A plastic propeller needs a separate core by which users screw it on and off by hand. Take the flat top of the motor's rotor as z = 0, where the core seats.

On that face stands a boss, 8 mm across and 3 mm high, which should centre the core. Above it is a right-hand M6 x 1 stud, threaded from z = 4.5 to 11.5. The propeller's hub surrounds the core: 15.5 mm outside diameter, from z = 0.5 to 14; from z = 10 its top rounds in, to 8.5 mm across at z = 14. It needs at least 2 mm of plastic round the core. Above z = 14 the core may show.

It passes 0.14 N m and 8 N of upward pull between plastic and stud. A second version with the opposite thread has a black tip, and users must see at once which one they hold. We use 20,000 of this version a year, indoors.

A thread that is used daily belongs in metal, and at this size 6061 bar turns and taps quickly. The part stays bare aluminium, so its silver tip can't be taken for the black one.

The body is 10.5 mm across up to z = 9.5, which leaves 2.5 mm of plastic round it. It is knurled, and the hub is moulded onto the knurl. Torque of 0.14 N m is only 27 N at that radius, and 8 N of pull spreads over about 300 mm².

From below, a bore of 8.1 mm, 3.5 mm deep, fits over the boss with 0.05 mm a side and leaves 0.5 mm above it. The seat therefore closes before the boss touches bottom. The thread runs on to z = 13, past the stud's end, for the same reason.

Above the body a cone narrows to a 7.5 mm tip, which ends in a dome at z = 18. So 4 mm shows above the plastic. Round the tip a hub that rounds in to 8.5 mm misses the 2 mm of plastic above about z = 13.3, and at z = 14 leaves only 0.5 mm. A tip slim enough for that hub would be 4.5 mm across at z = 14, narrower than the 5 mm tapping hole inside it, and would show less silver. So I ask the propeller's designer to let the hub's top round in to only 11.5 mm across at z = 14, before its mould is cut. That leaves (11.5 - 7.5) / 2 = 2 mm round the tip, and the core suits it as it is.

The model, in CadQuery:

```python
"""Hub nut CCW."""

from math import radians, tan
import cadquery as cq

NUT_D, NUT_BODY, NUT_TIP_D, NUT_H, NUT_DOME = 10.5, 9.5, 7.5, 18, 2.5
NUT_BORE_D, NUT_BORE_H, NUT_THREAD_END, NUT_DRILL_END = 8.1, 3.5, 13, 14.6
STUD_D = 6
STUD_PITCH = 1
LEAD_IN = 0.3


def nut_outline():
    """The body is knurled, and the hub is moulded onto the knurl."""
    return (
        cq.Workplane("XZ")
        .moveTo(0, 0)
        .lineTo(NUT_D / 2, 0)
        .lineTo(NUT_D / 2, NUT_BODY)
        .lineTo(NUT_TIP_D / 2, NUT_BODY + (NUT_D - NUT_TIP_D) / 2)
        .lineTo(NUT_TIP_D / 2, NUT_H - NUT_DOME)
        .tangentArcPoint((NUT_TIP_D / 2 - NUT_DOME, NUT_H), relative=False)
        .lineTo(0, NUT_H)
        .close()
    )


def make_hub_nut():
    core = STUD_D - STUD_PITCH
    nut = nut_outline().revolve(360, (0, 0, 0), (0, 1, 0))
    bore = (
        cq.Workplane("XZ")
        .polyline([
            (0, 0),
            (NUT_BORE_D / 2 + LEAD_IN, 0),
            (NUT_BORE_D / 2, LEAD_IN),
            (NUT_BORE_D / 2, NUT_BORE_H),
            (STUD_D / 2, NUT_BORE_H),
            (STUD_D / 2, NUT_THREAD_END),
            (core / 2, NUT_THREAD_END),
            (core / 2, NUT_DRILL_END),
            (0, NUT_DRILL_END + drill_point(core)),
        ])
        .close()
        .revolve(360, (0, 0, 0), (0, 1, 0))
    )
    return nut.cut(bore)


def drill_point(d):
    """Length of a carbide drill's 140 degree point."""
    return d / 2 * tan(radians(20))


result = make_hub_nut()
```
